This part joins the last reducer of a hollow robot wrist to the tool. Datum: the reducer's output face; angles from a common zero.

- Reducer: rim 76 mm across, six M4 threads on 57 mm from 0°, 4 mm pin at radius 28.5, 30°. Its fixed housing, 90 mm across, begins 3.5 mm behind the datum.
- A steel guide tube of 25 mm bore is held by this part. Its head is 46.05 mm across, from 1.5 to 5 mm ahead of the datum.
- Tool side: spigot 44 mm across and 2.5 mm long, six M4 screws on 70 mm from 30°, 4 mm pin at radius 36, 12°. The tool's face must sit flat.
- A 4 mm key at 180° marks zero.
- Load: 6 kg, 10 N m bending, 5.5 N m about the axis.
- 400 a year.

Everything here is concentric, so the part is turned, with holes and notch added on the mill. C45 suits it because the guide tube is pressed in and the M4 tool threads are used again and again.

The body is 84 mm across and 10 mm thick. A rim 2.5 mm deep reaches over the reducer's 76 mm edge and centres the flange. Behind, a 46 mm recess takes the tube's head with 0.05 mm of interference; in front, a 44 mm recess 3 mm deep centres the tool. The 2 mm web between them, bored to 26 mm, stops the tube from moving forward.

The reducer screws are sunk in 8 mm spotfaces with 5 mm left under their 4 mm heads, so they stay below the tool's face. The bending moment adds only 4 × 10/(6 × 0.057) = 117 N to the most loaded one. The zero notch is cut into the body's outer edge, from the front. The cutter's centre runs in to radius 40 mm, so that a square-ended key enters by 2 mm. If it stopped at radius 42 mm, on the edge itself, it would leave a half-round 2 mm deep that is 4 mm wide only at its mouth, and the key wouldn't go in. The notch's round end, at radius 38 mm, stays 5.5 mm clear of the nearest spotface.

The part in CadQuery (millimetres):

```python
"""Tool flange."""

import math
import cadquery as cq


def polar(r, angle):
    return r * math.cos(math.radians(angle)), r * math.sin(math.radians(angle))


CLEAR = 4.5
NOTCH_W = 4
J6_OUT_D, J6_OUT_PCD = 76, 57
WAVE_PIN, REGISTER = (4, polar(J6_OUT_PCD / 2, 30)), 2.5  # the output's dowel, and the depth of the register on its rim
FLANGE_T = 10
FLANGE_GRIP = 5
TOOL_PCD, TOOL_PIN = 70, polar(36, 12)
TOOL_PILOT = 44
LINER_HEAD_D = 46
LINER_HEAD = 5
FLANGE_D, BORE, BORE_END = 84, 26, 7
EDGE = 0.5  # chamfer on the outer corners

# The half section (radius, z)
TOOL_FLANGE = [
    (FLANGE_D / 2 - EDGE, -REGISTER),
    (FLANGE_D / 2, -REGISTER + EDGE),
    (FLANGE_D / 2, FLANGE_T - EDGE),
    (FLANGE_D / 2 - EDGE, FLANGE_T),
    (TOOL_PILOT / 2 + EDGE, FLANGE_T),
    (TOOL_PILOT / 2, FLANGE_T - EDGE),
    (TOOL_PILOT / 2, BORE_END),
    (BORE / 2 + EDGE, BORE_END),
    (BORE / 2, BORE_END - EDGE),
    (BORE / 2, LINER_HEAD + EDGE),
    (BORE / 2 + EDGE, LINER_HEAD),
    (LINER_HEAD_D / 2, LINER_HEAD),
    (LINER_HEAD_D / 2, EDGE),
    (LINER_HEAD_D / 2 + EDGE, 0),
    (J6_OUT_D / 2, 0),
    (J6_OUT_D / 2, -REGISTER + EDGE),
    (J6_OUT_D / 2 + EDGE, -REGISTER),
]

flange = cq.Workplane("XZ").polyline(TOOL_FLANGE).close().revolve(360, (0, 0), (0, 1))

# reducer screws in their spotfaces, and the reducer pin
flange = (
    flange.faces(">Z").workplane()
    .polarArray(J6_OUT_PCD / 2, 0, 360, 6)
    .cboreHole(CLEAR, 8, FLANGE_T - FLANGE_GRIP)
    .faces(">Z").workplane()
    .pushPoints([WAVE_PIN[1]])
    .hole(WAVE_PIN[0])
)

# tool screws, threaded right through
flange = (
    flange.faces(">Z").workplane()
    .polarArray(TOOL_PCD / 2, 30, 360, 6)
    .hole(4)
)

# tool pin: reamed 4 x 6 deep, over the 3.8 drill that starts it
pin_hole = (
    cq.Workplane("XZ", origin=(*TOOL_PIN, FLANGE_T))
    .polyline([(0, 0), (2, 0), (2, -6), (1.9, -6), (1.9, -7), (0, -7 - 0.18 * 3.8)])
    .close()
    .revolve(360, (0, 0), (0, 1))
)
flange = flange.cut(pin_hole)

# zero mark: full width to 2 mm inside the edge, for a square-ended key
notch = (
    cq.Workplane("XY", origin=(0, 0, 4))
    .center(-43, 0)
    .slot2D(6 + NOTCH_W, NOTCH_W)
    .extrude(FLANGE_T - 4 + 1)
)
flange = flange.cut(notch)

result = flange
```
